Two of these are wanted, one for each side of a model submarine: the watertight body round a propulsion motor, at up to 0.5 m in fresh water.

Datum: the motor's face on its axis; x forward, y toward the hull; mm.

- Motor: 6 diameter, 12 long, shaft astern; room for wires behind it to x = 17.
- Shaft gland: 4 diameter, from x = 0 to -2.3, and flush there.
- Propeller: 11 diameter; its hub starts at x = -2.6.
- Hull stub: its foot ends at y = 6.5, centred at x = 9.5. A tongue 7 long and 3.6 high reaches 2.5 further in.
- Nose cap: 9 diameter, on x = 17, with a 6 spigot 1.5 long and a key 1.5 wide that reaches y = 3.85.

Two 0.5 wires arrive through the stub before the motor does, and the motor must slide in past them. It must also come out again when worn. Thrust is 0.1 N.

The order of assembly shapes this piece: the wires are there first, and the motor comes later from the bow. So a channel, 1.8 mm wide and reaching y = 4, runs beside the motor's seat from the stub to the open mouth. The nose cap's key closes it.

The body is printed in PA12 powder, which makes the channel and the fins in one go. Epoxy primer seals its pores inside and out.

The seat is 6.3 mm across and the gland's is 4.3 mm. That play is filled with silicone, which seals but still lets a worn motor out. The 9 mm body leaves a 1.35 mm wall, and tapers to 6 mm ahead of the propeller. Over the channel at the mouth the pylon makes the wall 6.5 - 4 = 2.5 mm, but the flat that the nose cap lands on is only 0.4 to 0.5 mm wide there.

Toward the hull stands an oval pylon, 5.6 mm thick, whose pocket takes the tongue with 0.2 mm of play in height and so sets the thrust line. A 1.2 mm skeg stands opposite. The pod is symmetrical about its middle plane, so one shape serves both sides.

The model, in OpenSCAD:

```openscad
// Pod. The motor's face is at the origin and its shaft points along -x; the pylon stands toward +y.

$fn = 96;
eps = 0.01;

GLUE = 0.3;
KEY_PLAY = 0.2;  // across the flats and keys that clock a glued piece
POTTING_D = 2;
MOTOR_D = 6;
MOTOR_L = 12;
GLAND_D = 4;
TAIL_WALL = 2.3;
LEAD_ROOM = 5;
CAPSULE_L = MOTOR_L + LEAD_ROOM;
POD_D = 9;
POD_TAIL_D = 6;
POD_TAPER_L = 2.5;
PYLON_H = 6.5;
PYLON_T = 5.6;
PYLON_L = 20;
PYLON_EDGE = [[1, 0], [CAPSULE_L, 0], [CAPSULE_L, 4.6], [18.5, PYLON_H], [4, PYLON_H]];
SKEG_T = 1.2;
SKEG_EDGE = [[-1, 0], [-1.5, -5.5], [7.5, -6], [11.5, -4], [11.5, 0]];
STUB_AT = 9.5;
STUB_BORE = POTTING_D;
STUB_IN_POD = 2.5;
STUB_FLATS = 3.6;
TONGUE_L = 7;
TONGUE_R = 0.6;
CHANNEL_W = 1.8;
CHANNEL_H = PYLON_H - STUB_IN_POD;  // the leads lie in it while the motor slides past them

// The seats of the motor and, along +z, of its gland. Both lie in silicone, which seals them and strains neither.
module motor_room() {
    seat_r = (MOTOR_D + GLUE) / 2;
    gland_r = (GLAND_D + GLUE) / 2;
    rotate_extrude()
        polygon([[0, -CAPSULE_L - eps], [seat_r + 0.2, -CAPSULE_L - eps], [seat_r + 0.2, -CAPSULE_L],
                 [seat_r, 0.2 - CAPSULE_L], [seat_r, -0.2], [seat_r - 0.2, 0], [gland_r, 0],
                 [gland_r, TAIL_WALL + eps], [0, TAIL_WALL + eps]]);
}

// The round body, its tail drawn in by an arc that leaves the cylinder tangentially.
module body() {
    run = POD_TAPER_L + TAIL_WALL;
    drop = (POD_D - POD_TAIL_D) / 2;
    arc_r = (run * run + drop * drop) / (2 * drop);
    sweep = asin(run / arc_r);
    steps = 32;
    rotate([0, 90, 0])
        rotate_extrude()
            polygon(concat(
                [[0, -TAIL_WALL], [0, CAPSULE_L], [POD_D / 2, CAPSULE_L]],
                [for (i = [0 : steps])
                    let (a = sweep * i / steps)
                    [POD_D / 2 - arc_r * (1 - cos(a)), POD_TAPER_L - arc_r * sin(a)]]
            ));
}

module pylon() {
    intersection() {
        linear_extrude(2 * PYLON_T, center = true)
            polygon(PYLON_EDGE);
        translate([STUB_AT + 1, 0, 0])
            rotate([-90, 0, 0])
                linear_extrude(PYLON_H)
                    scale([PYLON_L / 2, PYLON_T / 2])
                        circle(1, $fn = 192);
    }
}

module skeg() {
    linear_extrude(SKEG_T, center = true)
        polygon(SKEG_EDGE);
}

module tongue_pocket() {
    translate([STUB_AT, PYLON_H - STUB_IN_POD - 0.1, 0])
        rotate([-90, 0, 0])
            linear_extrude(STUB_IN_POD + 0.1 + eps)
                offset(r = TONGUE_R)
                    square([TONGUE_L + GLUE - 2 * TONGUE_R, STUB_FLATS + KEY_PLAY - 2 * TONGUE_R], center = true);
}

difference() {
    union() {
        body();
        pylon();
        skeg();
    }
    rotate([0, -90, 0])
        motor_room();
    // the leads' way from the stub, out to the mouth
    translate([STUB_AT - STUB_BORE / 2, 0, -CHANNEL_W / 2])
        cube([CAPSULE_L - STUB_AT + STUB_BORE / 2 + eps, CHANNEL_H, CHANNEL_W]);
    tongue_pocket();
}
```
